- Closes the left side of a stage spotlight's head and carries one of its two tilt pivots and its power supply.
- Datum: mid-length and mid-height of the head; x forward, distances outward from the head's centre plane.
- Grooves above and below: 1.7 mm wide, centred 107.4 mm out, floors at z = ±39, mouths at ±35. End plates stand 510 mm apart.
- Inside, it rests on bracket faces 99.8 mm out, with screws of 3.5 mm at x = -224 and -74, z = 0.
- Pivot at x = -23.5: M8 stud, M4 screws 14 mm above and below. A 42 mm disc outside, its seat 101 mm out, and a 20 x 44 mm block inside squeeze the panel.
- Power supply, 0.9 kg, inside, on 100-240 V mains with an earth lead: M4 threads at x = 34 and 234, z = ±16.
- Pivot load: 560 N in any direction across the stud.
- Indoors, 40 C room; 1,500 a year.

The seats at 99.8 and 101 mm leave exactly 1.2 mm, so that is the sheet: DC01 steel, laser-cut, bent and powder-coated black.

The grooves lie further out than the pivot seat. I therefore make a shallow trough: a flat band to z = ±26, 45 degree flanks that rise 7 mm, then a lip along each edge. The flat takes the whole 42 mm disc, and the flanks stiffen the long sheet.

The lips end at ±38.6, which leaves 0.4 mm to each groove floor, and a coated lip of about 1.35 mm slides freely in 1.7. At 510 mm long the panel fills the space between the end plates, which clamp it.

Should the clamped pivot slip, two M4 screws bear on the sheet with 560 / (2 x 4 x 1.2) = 58 MPa, which mild steel takes easily. All M4 holes are 4.5 mm and the stud's is 8.5, so the threads in the neighbours set the position.

The panel can be touched and carries a mains supply, yet the coat would insulate it from every earthed neighbour. A 10 mm circle round the supply hole at x = 34, z = 16 is therefore masked from the coat on the outside, for a serrated M4 washer under that screw's head. The screw ties the panel to the supply's earthed housing. An anodised thread could break that path, so I ask for a supply whose M4 threads are bare metal. Each finished head is measured at 10 A: at most 0.5 ohm from the panel to the mains inlet's earth pin.

The part in CadQuery (millimetres):

```python
"""Left panel. x runs backward from the head's mid-length, y up from its mid-height, z outward from the panel's inner face, 99.8 mm out."""

import math

import cadquery as cq

CLEAR = {3: 3.4, 4: 4.5, 5: 5.5, 6: 6.6, 8: 8.5}  # clearance holes


def four(x, y):
    return [(a * x, b * y) for a in (-1, 1) for b in (-1, 1)]


shell_l = 510
skin_t = 1.2
band_z = 33
recess_z = 26
lip_z = 39
side_screw_x = (-224, -74)
pivot_x = -23.5
pivot_pitch = 14
supply_mid = 134
supply_holes = four(100, 16)


def shifted(place, points):
    return [(place[0] + x, place[1] + y) for x, y in points]


hand = -1
screws = shifted((-supply_mid, 0), supply_holes)  # the one at (-34, 16) earths the panel: no coat outside, 10 mm across

low, high = skin_t / 2, skin_t / 2 + band_z - recess_z
miter = skin_t / 2 * math.tan(math.radians(22.5))  # corner shift at the 45 degree bends
half = [
    (recess_z + miter, low - skin_t / 2),
    (band_z + miter, high - skin_t / 2),
    (lip_z - 0.4, high - skin_t / 2),
    (lip_z - 0.4, high + skin_t / 2),
    (band_z - miter, high + skin_t / 2),
    (recess_z - miter, low + skin_t / 2),
]
panel = (
    cq.Workplane("YZ")
    .polyline(half + [(-y, z) for y, z in half[::-1]])
    .close()
    .extrude(shell_l / 2, both=True)
)

# the inside radius of each bend is one thickness
panel = (
    panel.edges("|X")
    .filter(lambda e: abs(e.Center().y) < band_z + 2 and 0.1 < e.Center().z < high)
    .fillet(skin_t)
)
panel = (
    panel.edges("|X")
    .edges("<Z or >Z")
    .filter(lambda e: abs(e.Center().y) < band_z + 2)
    .fillet(2 * skin_t)
)

holes = (
    cq.Workplane("XY")
    .pushPoints([*[(hand * x, 0) for x in side_screw_x], *screws])
    .circle(CLEAR[4] / 2)
    .pushPoints([(hand * pivot_x, 0)])
    .circle(CLEAR[8] / 2)
    .pushPoints([(hand * pivot_x, -pivot_pitch), (hand * pivot_x, pivot_pitch)])
    .circle(CLEAR[4] / 2)
    .extrude(skin_t)
)

result = panel.cut(holes)
```
